The last gear in a cat toy's wheel drive turns the axle itself. Datum: the inner side of the axle's collar, against which the gear rests; heights count inward.

- Axle: 3 mm steel, knurled under the gear; collar 4.2 mm across. Gear and axle must turn as one.
- Driving pinion: PA6, 9 teeth, module 0.3, 20°, shift +0.5, at 6.88 ±0.05 mm from bore to bore, reaching from -0.25 to 2.1 mm. With the bores' play taken up by the tooth force, the mesh runs from 0.04 mm under to 0.19 mm over 6.88 mm.
- Reduction: 4.11 to 1.
- The pinion's own wheel begins at 2.1 mm and may float 0.15 mm nearer; the axle floats by as much.
- The cover is 0.4 mm beyond the datum.
- Load: 17 mN m at motor stall, at little or no speed; 318 rpm running.
- Volume: 120,000 a year.

With 9 teeth driving, 4.11 to 1 means 37 teeth, 11.55 mm across the tips. They are shifted in by 0.5 to suit the pinion, and longer than standard so that the mesh tolerates its centre scatter.

This mesh carries the most: 17 / 5.55 = 3.1 N at stall. Over a face of 1.5 mm that is 3.1 / (1.5 x 0.3) = 6.9 MPa before the tooth-form factor. That factor is over 5 here, since the teeth are long and thin: with the centres at their widest, one tooth takes the whole force near its tip, about 0.6 mm above a root 0.45 mm thick, and bends at 6 x 3.1 x 0.6 / (1.5 x 0.45²) = 37 MPa. Acetal, which yields at about 60 MPa, bears this, and runs well against the PA6 pinion. The 1.5 mm face also leaves 0.6 mm to the next wheel, or 0.3 mm with all float taken up.

The bore is 2.96 mm, a press of 0.04 mm on the knurl, with a lead-in on the side next to the collar. The gear is injection moulded through a pin gate in a shallow well, placed outside the collar so that the scar can't keep the gear from seating.

CAD program (CadQuery, mm):

```python
"""Output gear. The datum, the inner side of the axle's collar, is at z = 12.5; z runs outward, so the brief's heights count down from there."""

import math
import cadquery as cq


def polar(r, angle, about=(0, 0)):
    return about[0] + r * math.cos(math.radians(angle)), about[1] + r * math.sin(math.radians(angle))


MODULE = 0.3
SHIFT = 0.5
BACKLASH = 0.06
WHEEL_FORM = (1.25, 1.35)  # addendum and dedendum in modules: the wheels' long teeth mesh from 0.04 under to 0.19 over their centres
WHEEL_TEETH = (28, 31, 37)
STAGE_Z = ((7.3, 8.5), (9.1, 10.4), (11, 12.5))  # faces of the three wheels, which stay 0.3 apart when they float toward each other
WELL_R, WELL_D, WELL_DEPTH = (2.2, 2.5, 3.4), 1.7, 0.3  # each wheel's gate lies in a well
LEAD_IN = 0.3
PRESS = 0.04
AXLE_D = 3


def tan(angle):
    return math.tan(math.radians(angle))


def turn(profile, at=(0, 0)):
    """Revolves a (radius, z) outline about the upright through at."""
    return cq.Workplane("XZ", origin=(*at, 0)).polyline(profile).close().revolve(360, (0, 0), (0, 1))


def teeth(count, z):
    """Involute spur teeth of 20 degrees; the wheels are shifted in and thinned by the backlash."""
    shift, thinned, (addendum, dedendum) = -SHIFT, BACKLASH, WHEEL_FORM
    pitch = MODULE * count / 2
    base, tip, root = pitch * math.cos(math.radians(20)), pitch + MODULE * (addendum + shift), pitch - MODULE * (dedendum - shift)

    def involute(r):
        a = math.acos(min(base / r, 1))
        return math.tan(a) - a

    def half(r):
        return math.degrees((MODULE * (math.pi / 2 + 2 * shift * tan(20)) - thinned) / (2 * pitch) + involute(pitch) - involute(r))

    radii = [base + (tip - base) * f for f in (0, 0.15, 0.4, 0.7, 1)]
    outline = cq.Workplane("XY", origin=(0, 0, z)).moveTo(*polar(base, -half(base)))
    for k in range(count):
        a, b = k * 360 / count, (k + 1) * 360 / count
        outline = (
            outline
            .spline([polar(r, a - half(r)) for r in radii[1:]], includeCurrent=True)
            .lineTo(*polar(tip, a + half(tip)))
            .spline([polar(r, a + half(r)) for r in reversed(radii[:-1])], includeCurrent=True)
            .threePointArc(polar(root, (a + b) / 2), polar(base, b - half(base)))
        )
    return outline.close()


low, high = STAGE_Z[2]
bore_r = (AXLE_D - PRESS) / 2
bore = turn([(0, high), (bore_r + LEAD_IN * tan(30), high), (bore_r, high - LEAD_IN), (bore_r, low), (0, low)])

well_floor = high - WELL_DEPTH
well = turn(
    [(0, high), (WELL_D / 2 + WELL_DEPTH * tan(10), high), (WELL_D / 2, well_floor), (0, well_floor)],
    at=(WELL_R[2], 0),
)

gear = teeth(WHEEL_TEETH[2], low).extrude(high - low).cut(bore).cut(well)

result = gear
```
